The turning ring that holds a wheel motor's magnets and joins the wheel's two covers.
- Twenty magnets are bonded inside on an 88 mm bore, each 12.7 mm wide and 27 mm long, working at about 1 T; their flux returns through this ring.
- Covers seat on its two end faces, 32 mm apart, with 87.96 mm spigots reaching 2.2 mm in.
- Six M3 countersunk screws a side, on a 94 mm circle, enter 7.5 mm.
- An aluminium rim with a 100 mm bore is pressed on outside and must not slip at 9 N m, also when 60 K warmer.
- Damp factory air.
- 20,000 a year.

Flux needs iron, and the rest is turned faces and threads, so this is a length of S235 tube, turned, drilled, tapped and zinc plated. Half a magnet's flux, 6.3 T mm, in a 6 mm wall is about 1 T. A thinner wall could carry that, but the M3 threads already leave only 1.5 mm of steel on each side.

The outside is 100.08 mm, for a 0.08 mm press. Aluminium grows about 0.07 mm more than steel over 60 K at this diameter, which nearly frees the rim, so a knurled band, 14 mm wide, carries the torque. The program leaves the outside smooth, so the drawing must call for the knurl.

The bore runs straight through. It locates both spigots as well as the magnets, and one cut keeps them on one axis. Holes are drilled 10.5 mm deep and tapped 8.5, so the screws don't bottom and 11 mm of solid steel stays between the two sides. Chamfers of 0.5 mm lead in rim and covers.

CAD program (build123d, mm):

```python
"""Back iron. Carries the magnets' flux, centres both covers and takes their screws. The 14 mm knurled band that grips the rim isn't modelled."""

from build123d import *

LEAD_IN = 0.5  # chamfer on the ring's end edges, inside and out
RIM_W = 37
RIM_BORE = 100
IRON_BORE = 88
IRON_PRESS = 0.08
FLANGE_T = 2.5
SCREW_CIRCLE = 94
SCREWS = 6
SCREW_D = 3
SCREW_PITCH = 0.5
SCREW_TAP_DEPTH, SCREW_DRILL_DEPTH = 8.5, 10.5
IRON_W = RIM_W - 2 * FLANGE_T
FLANGE_Z = IRON_W / 2

with BuildPart() as iron:
    with BuildSketch():
        Circle((RIM_BORE + IRON_PRESS) / 2)
        Circle(IRON_BORE / 2, mode=Mode.SUBTRACT)
    extrude(amount=IRON_W / 2, both=True)
    chamfer(iron.edges().filter_by(GeomType.CIRCLE), LEAD_IN)
    for face in (Plane.XY, Plane.XY.rotated((180, 0, 0))):
        with Locations(face.offset(FLANGE_Z)), PolarLocations(SCREW_CIRCLE / 2, SCREWS):
            Hole(SCREW_D / 2, SCREW_TAP_DEPTH)
            Hole((SCREW_D - SCREW_PITCH) / 2, SCREW_DRILL_DEPTH)

result = iron.part
```
